- Closes the tip of a hollow boom and holds the ends of two pleated covers that protect the guide rails on the boom's left face.
- Datum: the boom's centreline (x) and underside (z), in mm. The boom is 480 wide and 490 high.
- Threads M8 in the boom's tip at x −195 and 205, z 40 and 450.
- The covers stand off the left face as far as x −357. Each is held by two M6 screws, driven from the covers' side: x −348, z 50, 110, 314.5 and 409.5.
- The guide blocks on the rails must be able to leave the boom over this end.
- Load: only the covers' pull.
- Spatter and dust.
- 60 needed yearly.

Because the guide blocks have to come off over the tip, this plate is screwed on and never welded. Four M8 screws through 9 mm holes hold it.

It is as high as the boom, 490 mm, and 600 mm wide: flush on the right, and 120 mm past the left face. That puts its edge at x −360, 3 mm beyond the covers, so their ends are backed all round and dust has no straight way in.

The covers pull lightly, so the thickness comes from their screws. In 12 mm plate the M6 screws hold over one and a half diameters, and no nuts are needed on the outside. The plate is laser-cut from S355, the four small threads are tapped, and the corners are rounded by 3 mm. It mates with a plain frame, so nothing is milled.

The model, in build123d:

```python
"""Boom end plate, drawn lying flat: y is the height above the boom's underside, and z = 0 is the face against the boom."""

from collections import namedtuple
from build123d import *

Bellows = namedtuple("Bellows", "width high depth pleats")
CENTRE = [(0, 0)]


def grid(xs, ys):
    return [(x, y) for x in xs for y in ys]


def pair(middle, span):
    return middle - span / 2, middle + span / 2


def shifted(points, origins):
    return [(x + u, y + v) for u, v in origins for x, y in points]


def size(span):
    return span[1] - span[0]


CLEAR = {3: 3.4, 4: 4.5, 5: 5.5, 6: 6.6, 8: 9, 10: 11, 12: 13.5, 16: 17.5, 24: 25}
COLUMN_W = 480
BOOM_Z = (3120, 3610)
END_T = 12
BOOM_H = size(BOOM_Z)
GUIDE_X = -COLUMN_W / 2
END_X = -360
Y_RAILS = (3200, 3520)
UPPER_BELLOWS = Bellows(190, 92, 26, 46)
LOWER_BELLOWS = Bellows(120, 92, 26, 46)
BELLOWS_GAP = 3
Y_BELLOWS = [(UPPER_BELLOWS, 3482), (LOWER_BELLOWS, Y_RAILS[0])]
XY = Plane.XY
CUT = Mode.SUBTRACT


def rod(d, z0, z1, points=CENTRE, plane=XY, mode=Mode.ADD):
    with Locations(*[plane.location * Pos(x, y, (z0 + z1) / 2) for x, y in points]):
        Cylinder(d / 2, abs(z1 - z0), mode=mode)


def bore(d, z0, z1, points=CENTRE, plane=XY):
    rod(d, z0, z1, points, plane, CUT)


def slab(xs, ys, zs, r=0, plane=XY, mode=Mode.ADD, points=CENTRE, taper=0):
    """A block between two values on each axis of the plane, its upright edges rounded by r."""
    with BuildSketch(plane.offset(zs[0])) as outline:
        with Locations(*shifted(points, [(sum(xs) / 2, sum(ys) / 2)])):
            RectangleRounded(size(xs), size(ys), r) if r else Rectangle(size(xs), size(ys))
    extrude(outline.sketch, amount=size(zs), taper=taper, mode=mode)


def prism(corners, zs, r=0, plane=XY, mode=Mode.ADD):
    with BuildSketch(plane.offset(zs[0])) as outline:
        Polygon(*corners, align=None)
        if r:
            fillet(outline.vertices(), r)
    extrude(outline.sketch, amount=size(zs), dir=plane.z_dir, mode=mode)


def plate(outline, t, *holes, r=0):
    """A flat piece on z = 0: a rectangle (xs, ys) or a list of corners, with (diameter, points) holes."""
    with BuildPart() as piece:
        slab(*outline, (0, t), r) if len(outline) == 2 else prism(outline, (0, t), r)
        for d, points in holes:
            bore(d, 0, t, points)
    return piece.part


def bellows_screws(b):
    return grid(pair(0, b.width / 2), [b.high + 13])


BOOM_X = pair(0, COLUMN_W)
Y_BELLOWS_SCREWS = [(GUIDE_X - BELLOWS_GAP - out, z + across) for b, z in Y_BELLOWS for across, out in bellows_screws(b)]


def on_boom(points):
    return shifted(points, [(0, -BOOM_Z[0])])


TIP_SCREWS = grid(pair(5, 400), pair(BOOM_H / 2, 410))

result = plate(((END_X, BOOM_X[1]), (0, BOOM_H)), END_T, (6, on_boom(Y_BELLOWS_SCREWS)), (CLEAR[8], TIP_SCREWS), r=3)
```
